- The fixed core of an outer-rotor drone motor: it joins stator and bearings to the arm.
- Heights in mm from the arm's top face, on the motor axis.
- Arm: four M3 screws from below on a 19 mm circle, reaching 5 mm in.
- Bearings: two of 6 x 12 x 4, at 0.5 to 4.5 and 13 to 17. Only their outer rings, 0.8 thick, may be touched.
- Stator: 24 bore, 8 thick, underside at 6. A shallow key in its bore, on the lead side, fits a round recess of 7 radius centred 14.2 from the axis.
- Windings hang below the stator outside 13.6 radius. Over the bearings, the rotor turns above 17.
- Loads: 40 N upward, arriving at the lower bearing; 0.67 N m on the stator.
- The air gap is only 0.25, so bearings and stator must share one axis.
- Cooling air has to get in from below. 12,000 a year.

Everything that sets the air gap is round, so I turn it from 7075 bar: stator seat, tube and both bearing seats.

The tube is 14 mm outside, which leaves 1 mm of wall round a bearing. Between the bearings the bore drops to 10.8 mm. Each step bears on 0.6 mm of outer ring, and upward thrust pushes the lower bearing against its step.

The foot is 25.5 mm across and 6 mm high, and its top carries the stator. Above it a 23.97 mm seat runs 5 mm into the stator's bore, with room for glue.

The mill then cuts four scallops of 7 mm radius. They are the air ways. The leads leave by one of them, and its wall takes the stator's key. The four lobes left between them hold the M3 threads, 6 mm deep for 5 mm of screw. At 9.5 mm radius, 0.67 N m loads each screw with only 18 N.

CAD program (CadQuery, mm):

```python
"""Motor base. A bearing tube with four lobes, which carry the stator and take the screws."""

from math import cos, radians, sin
import cadquery as cq

M3_CORE = 2.5
MOTOR_PCD = 19
FOOT_D, FOOT_THREAD, SCALLOP_R, SCALLOP_AT = 25.5, 6, 7, 14.2
LOBE_TOP, TUBE_D, STEP_BORE, TUBE_TOP = 11, 14, 10.8, 17
BEARING_D = 12
BEARING_W = 4
BEARING_SINK = 0.5
BEARING_PRESS = 0.01
STATOR_BORE = 24
STATOR_Z = 6
LEAD_IN = 0.3


def turned(points):
    """The section (radius, z) of a round piece."""
    return cq.Workplane("XZ").polyline(points).close()


MOTOR_HOLES = [(MOTOR_PCD / 2 * cos(radians(a)), MOTOR_PCD / 2 * sin(radians(a))) for a in (45, 135, 225, 315)]
STATOR_SEAT_R = (STATOR_BORE - 0.03) / 2
BASE_OUTSIDE = [(TUBE_D / 2 - LEAD_IN, TUBE_TOP), (TUBE_D / 2, TUBE_TOP - LEAD_IN), (TUBE_D / 2, LOBE_TOP), (STATOR_SEAT_R - LEAD_IN, LOBE_TOP),
                (STATOR_SEAT_R, LOBE_TOP - LEAD_IN), (STATOR_SEAT_R, STATOR_Z), (FOOT_D / 2, STATOR_Z), (FOOT_D / 2, 0)]
SEAT_R, LOWER_STEP, UPPER_STEP = (BEARING_D - BEARING_PRESS) / 2, BEARING_SINK + BEARING_W, TUBE_TOP - BEARING_W
BASE_INSIDE = [(SEAT_R + LEAD_IN, 0), (SEAT_R, LEAD_IN), (SEAT_R, LOWER_STEP), (STEP_BORE / 2, LOWER_STEP), (STEP_BORE / 2, UPPER_STEP),
               (SEAT_R, UPPER_STEP), (SEAT_R, TUBE_TOP - LEAD_IN), (SEAT_R + LEAD_IN, TUBE_TOP)]

base = turned(BASE_OUTSIDE + BASE_INSIDE).revolve(360, (0, 0, 0), (0, 1, 0))
# air ways; the leads leave by one, which also keys the stator
base = base.cut(cq.Workplane("XY").polarArray(SCALLOP_AT, 0, 360, 4).circle(SCALLOP_R).extrude(LOBE_TOP))
base = base.cut(cq.Workplane("XY").pushPoints(MOTOR_HOLES).circle(M3_CORE / 2).extrude(LOBE_TOP))
base = base.cut(cq.Workplane("XY").pushPoints(MOTOR_HOLES).circle(1.5).extrude(FOOT_THREAD))  # M3

result = base
```
